Between the last road wheel and the end wheel of a small tracked robot, the lower run of the rubber belt needs support when a ridge presses up with as much as 300 N, while the belt slides by at up to 2.6 m/s in grit. From the centre of a fixed 8 mm cross spacer, u towards the end wheel and z up, the road wheel has radius 20 at (−27.2, 0.5) and the end wheel radius 50.5 at (46.5, 31) when nearest. The side plates' inner faces are at ±19.5 across, their lips reach 7 mm inward with tops at z −9 and 2 mm inside bends, and the belt's inner face lies at z −19.5, with a 12 mm channel between ribs 6.5 mm high. 400 a year.

Sliding contact in grit calls for a cheap, slippery wearing part. I mill it from acetal in two set-ups.

It hangs on the spacer by an 8.1 mm bore. A fin 10 mm wide runs in the 12 mm channel, 0.3 mm above the belt, so it bears load only when the belt is pushed up. At other times its heavier front end may tip down and rest on the belt, with a few grams at most. Its flat sole is about 34 mm long: 300 / (34 x 10) = 0.9 MPa. That is the mean; a sharp ridge that bears on only 5 mm of the length gives 300 / (5 x 10) = 6 MPa, still about a tenth of what acetal yields at. Both ends ramp up over 4 mm, so the belt doesn't catch.

The flanks are arcs that fill the room between the two wheels. They still clear the road wheel by 1.1 mm and the end wheel by 0.4 mm at its nearest, while the shoe sits square. But a ridge under its front end can turn it about 2.8°, as far as the play over the lips and in the bore allows, and that end then moves up to 1.5 mm towards the end wheel. A flank about the wheel's own centre would strike it by about 1.1 mm. I therefore draw the front flank about that centre turned back by 2.8° round the spacer. This takes 1.5 mm off its lower end, running out to nothing beside the bore, and the turned shoe still clears the wheel by about 0.35 mm. A ridge under the rear end turns the shoe the other way by about 1.7°, which leaves 0.4 mm to the road wheel.

A round bore alone would let the shoe turn with the belt. The foot is therefore 38.8 mm wide and lies 0.3 mm above both lips, which stop it. Its lower edges are cut back 2.5 mm to clear the lips' bends. A cut of 1.2 mm would leave 0.04 mm beside the bends, and the foot would strike them before it reached the lips' flats.

The model, in FreeCAD:

```python
"""Slide shoe. Its fin runs in the track's channel; its foot lies over both lower lips, which keep it from turning.

The origin is the spacer's centre; x is the brief's u, y is its z, and z runs across the belt.
"""

import FreeCAD as App
import Part
from FreeCAD import Vector
from math import acos, sin

PITCH = 25.4
RUN_PITCHES = 10
AXLE_Y, AXLE_Z = RUN_PITCHES * PITCH / 2, 57
WHEEL_R = 50.5
ROAD_D, ROAD_PITCH = 40, 50.8
ROAD_Z = AXLE_Z - WHEEL_R + ROAD_D / 2
PLATE_T = 2
PLATE_R = 42
WHEELS = [(AXLE_Y, 0), (-AXLE_Y, 0), *[(k * ROAD_PITCH, ROAD_Z - AXLE_Z) for k in (1, 0, -1)]]
CORNER_Y, CORNER_Z = 78, 31
IDLER_TRAVEL = 2.5  # of the idler's axle, each way from where the track holds it
SHOE_BORE, SHOE_BOSS_R, SHOE_BOSS_AT, SHOE_L, SHOE_FIN_W, SHOE_GAP = 8.1, 5.5, -0.6, 38.8, 10, 0.3
SHOE_NOSES, SHOE_RAMP, SHOE_NOSE_R, SHOE_LEAD = (-15, 27), 4, 0.5, 2.5
SHOE_TURN = 2.8  # degrees that a ridge under the front end can turn the shoe, by the play over the lips and in the bore
SHOE_FOOT, SHOE_SOLE = CORNER_Z - PLATE_R + PLATE_T + SHOE_GAP, CORNER_Z - WHEEL_R + SHOE_GAP


def shoe_slab(sole, width):
    """Fills the room between a road wheel and an idler that has recoiled, about a lower corner spacer and down to this height."""
    flanks, boss = [], Vector(SHOE_BOSS_AT, 0, 0)
    for (y, z), nose, turn in zip((WHEELS[2], (AXLE_Y - IDLER_TRAVEL, 0)), SHOE_NOSES, (0, SHOE_TURN)):
        # the idler's as it lies to a turned shoe
        centre = App.Rotation(Vector(0, 0, 1), -turn).multVec(Vector(y - CORNER_Y, z + CORNER_Z, 0))
        r = (centre - boss).Length - SHOE_BOSS_R
        top = boss + (centre - boss).normalize() * SHOE_BOSS_R
        end = Vector(nose, centre.y - r * sin(acos((nose - centre.x) / r)), 0)
        middle = centre + ((top + end) * 0.5 - centre).normalize() * r
        flanks.append((top, middle, end))
    (back, back_middle, heel), (front, front_middle, toe) = flanks
    outline = Part.Wire([
        Part.Arc(heel, back_middle, back).toShape(),
        Part.Arc(back, Vector(SHOE_BOSS_AT, SHOE_BOSS_R, 0), front).toShape(),
        Part.Arc(front, front_middle, toe).toShape(),
        *Part.makePolygon([
            toe,
            Vector(toe.x - SHOE_RAMP, SHOE_SOLE, 0),
            Vector(heel.x + SHOE_RAMP, SHOE_SOLE, 0),
            heel,
        ]).Edges,
    ])
    slab = Part.Face(outline).extrude(Vector(0, 0, width)).translated(Vector(0, 0, -width / 2))
    if sole > SHOE_SOLE:
        slab = slab.common(Part.makeBox(4 * SHOE_L, SHOE_L, 2 * SHOE_L, Vector(-2 * SHOE_L, sole, -SHOE_L)))
    uprights = [e for e in slab.Edges if abs(e.Vertexes[0].Z - e.Vertexes[-1].Z) > width / 2]
    ends = sorted(uprights, key=lambda e: e.CenterOfMass.x)
    return slab.makeFillet(SHOE_NOSE_R, [ends[0], ends[-1]])


shoe = shoe_slab(SHOE_FOOT, SHOE_L).fuse(shoe_slab(SHOE_SOLE, SHOE_FIN_W)).removeSplitter()
shoe = shoe.cut(Part.makeCylinder(SHOE_BORE / 2, 2 * SHOE_L, Vector(0, 0, -SHOE_L)))
for s in (-1, 1):
    z = s * SHOE_L / 2
    lead = Part.makePolygon([
        Vector(-SHOE_L, SHOE_FOOT - SHOE_LEAD, z),
        Vector(-SHOE_L, SHOE_FOOT, z + SHOE_LEAD),
        Vector(-SHOE_L, SHOE_FOOT + SHOE_LEAD, z),
        Vector(-SHOE_L, SHOE_FOOT, z - SHOE_LEAD),
        Vector(-SHOE_L, SHOE_FOOT - SHOE_LEAD, z),
    ])
    shoe = shoe.cut(Part.Face(lead).extrude(Vector(2 * SHOE_L, 0, 0)))  # clears the lips' bends

result = shoe.removeSplitter()
Part.show(result)
```
